Inside a barbecue's base, gas has to get from the inlet at the rear to the tap in front. Datum: the line's end in the tap, with x out of the tap and y towards the rear; all in one level plane.

- Tap end: enters along x, in a compression union for 8 mm tube. The union nut reaches to x = 14 mm and slides back 8 mm to free its thread.
- Inlet end: at x = 45, y = 270 mm, pointing along y, in a brass socket 8.1 mm across and 9 mm deep, a joint that is never opened.
- A removable fat cup takes the room up to x = 39 mm, between y = 70 and 210 mm. Nothing may lie over it.
- Propane at 37 mbar, 0.04 l/s.
- Warm, damp surroundings; gas-tight for the grill's life.
- 20,000 a year.

One bend is enough: 45 mm out of the tap, then 270 mm to the rear. I use 8 × 1 mm stainless 304 tube, which suits the union, can be brazed into the socket and does not rust in the damp base. Its 6 mm bore has 28 mm², so the gas moves at only 1.4 m/s.

The bend has a 20 mm radius on the centreline. That leaves 25 mm straight at the tap, and the nut needs 14 + 8 = 22 mm to slide clear of its thread. A larger bend would soon trap the nut.

On the long run the tube's side lies at x = 41 mm, 2 mm clear of the cup. Both ends are cut square and left plain, for the olive and for the braze.

The model, in OpenSCAD:

```openscad
// Feed pipe.

$fn = 96;
eps = 0.01;

TAP_Y = -157;
TAP_PIPE = 17;
TAP_INLET = 30;
PIPE_D = 8;
PIPE_WALL = 1;
PIPE_BEND = 20;
PIPE_X = 68;
PIPE_END_Y = 130;
UNION_SOCKET = 7;
PIPE = [TAP_INLET - UNION_SOCKET, TAP_Y + TAP_PIPE];
PIPE_LEGS = [PIPE_X, PIPE_END_Y] - PIPE;

// Round bar along the pipe's path, longer by "over" at both ends
module path(d, over = 0) {
    translate([-over, 0, 0])
        rotate([0, 90, 0])
            cylinder(d = d, h = PIPE_LEGS.x - PIPE_BEND + over + eps);

    translate([PIPE_LEGS.x - PIPE_BEND, PIPE_BEND, 0])
        rotate([0, 0, -90])
            rotate_extrude(angle = 90)
                translate([PIPE_BEND, 0])
                    circle(d = d);

    translate([PIPE_LEGS.x, PIPE_BEND - eps, 0])
        rotate([-90, 0, 0])
            cylinder(d = d, h = PIPE_LEGS.y - PIPE_BEND + over + eps);
}

module pipe() {
    difference() {
        path(PIPE_D);
        path(PIPE_D - 2 * PIPE_WALL, over = 1);
    }
}

pipe();
```
